Please design the seal between a mower's plastic chassis and the metal heat sink screwed under it. It keeps hose water away from a computer just above.

All positions are from the centre of the chassis window, which is 34 x 28 mm. The sink's plate, 124 x 46 mm, lies parallel to the chassis face. Four round spacers, 8 mm across at (±56, ±17), hold the two exactly 2 mm apart. A metal pad of 26 x 22 mm with 3 mm corners rises from the plate through the middle of the window.

The seal sits still, but sees heat from the 5 W computer, wet grass and hosing. The screws should not have to fight it. It goes in by hand before the sink is screwed up, and must not wander over the window. Yearly need: 30,000.

A flat gap of fixed height suits a flat foam ring, cut from sheet on a steel-rule die. There is no mould to pay for, and soft foam asks little of the screws. It must be closed-cell, such as a soft EPDM sponge: pressed by only a third, open cells would let hose water soak through to the window.

The sheet is 3 mm thick and is pressed to 2 mm, a third of its height, which takes up some unevenness of the moulded face.

The opening is 26.4 x 22.4 mm with 3 mm corners. It slips round the sink's pad with 0.2 mm to spare on each side, so the pad locates the ring and no glue or pegs are needed.

Outside it measures 72 x 40 mm. That leaves 6 mm of contact beyond the window along the long sides and 19 mm at the ends. The long sides stay 3 mm within the plate's edge. The ends stop 16 mm short of the spacers, so nothing gets trapped under them and the gap stays true.

The part in CadQuery (millimetres):

```python
"""Sink gasket."""

import cadquery as cq

SINK_SEAL = [(-36, 36, -20, 20, 3), (-13.2, 13.2, -11.2, 11.2, 3)]
SINK_SHEET = 3


def prism(x0, x1, y0, y1, radius, height):
    """A rectangle with rounded corners, raised from z = 0."""
    return (
        cq.Workplane("XY")
        .center((x0 + x1) / 2, (y0 + y1) / 2)
        .rect(x1 - x0, y1 - y0)
        .extrude(height)
        .edges("|Z")
        .fillet(radius)
    )


gasket = prism(*SINK_SEAL[0], SINK_SHEET).cut(prism(*SINK_SEAL[1], SINK_SHEET))

result = gasket
```
